Below the table of a panel saw, the blades run in a cast chip channel that is open at the front. A hinged door closes the part in front of the main blade; a fixed cover has to close the rest. Positions are (x, depth below table top), with x along the feed.

- Channel: its outer edge runs down at x = -390, along the bottom at depth 437 to x = 102, up at 45 degrees to (350, 190), then straight up.
- Door: 2.2 kg, from x = -394 to 195 and depth 58 to 297. It folds down on two hinges at the cover's edge, near x = -315 and 115.
- For changing, the 400 mm blade is raised to centre (-20, 70) and must come out freely.
- M6 threads in the casting: (-385, 340), (-300, 432), (-110, 432), (60, 432), (255, 277), (345, 100).
- The door's catch turns on an M5 screw at (215, 110).
- Suction, chips; 300 a year.

A flat L of 2 mm sheet steel does the job: one leg under the door, the other beside it in front of the scoring blade. The casting's edge is flat, so the cover needs no folds and comes straight off the laser.

The inner corner of the L is set by door and blade. The raised blade reaches down to 270 mm and across to x = 180. The cover begins at depth 299 and x = 197, so the blade comes out past it while the cover stays on. That also leaves a gap of 2 mm to the door.

The outside follows the channel and covers the full width of its wall, so the suction draws little air there. Six 6.6 mm holes match the threads in the casting, about 9 mm from the edge. A 5.3 mm hole takes the screw of the catch, 20 mm from the door's edge.

DC01 can be welded, so the hinges go directly on the upper edge. The cover is powder-coated with them in place.

The part in CadQuery (millimetres):

```python
"""Chip cover, seen from the front: x as in the brief, y up from the table top, so depths are negative; z = 0 lies on the casting."""

import cadquery as cq

COVER_SCREWS = [(-385, -340), (-300, -432), (-110, -432), (60, -432), (255, -277), (345, -100)]
DOOR_EDGE = (196, -298)
CATCH_AT = (215, -110)


def outline(points, thickness):
    """Plate: a polygon through (u, v) or (u, v, corner radius)."""
    plate = cq.Workplane("XY").polyline([p[:2] for p in points]).close().extrude(thickness)
    for u, v, r in (p for p in points if len(p) == 3):
        plate = plate.edges(cq.selectors.NearestToPointSelector((u, v, thickness / 2))).fillet(r)
    return plate


def holes(body, points, d):
    return body.faces(">Z").workplane(origin=(0, 0, 0)).pushPoints(points).hole(d)


def make_chip_cover():
    x, v = DOOR_EDGE
    cover = outline([(-394, v - 1), (-394, -441, 20), (104, -441, 20), (354, -191, 20), (354, -58, 4), (x + 1, -58, 4), (x + 1, v - 1)], 2)
    cover = holes(cover, COVER_SCREWS, 6.6)
    return holes(cover, [CATCH_AT], 5.3)


result = make_chip_cover()
```
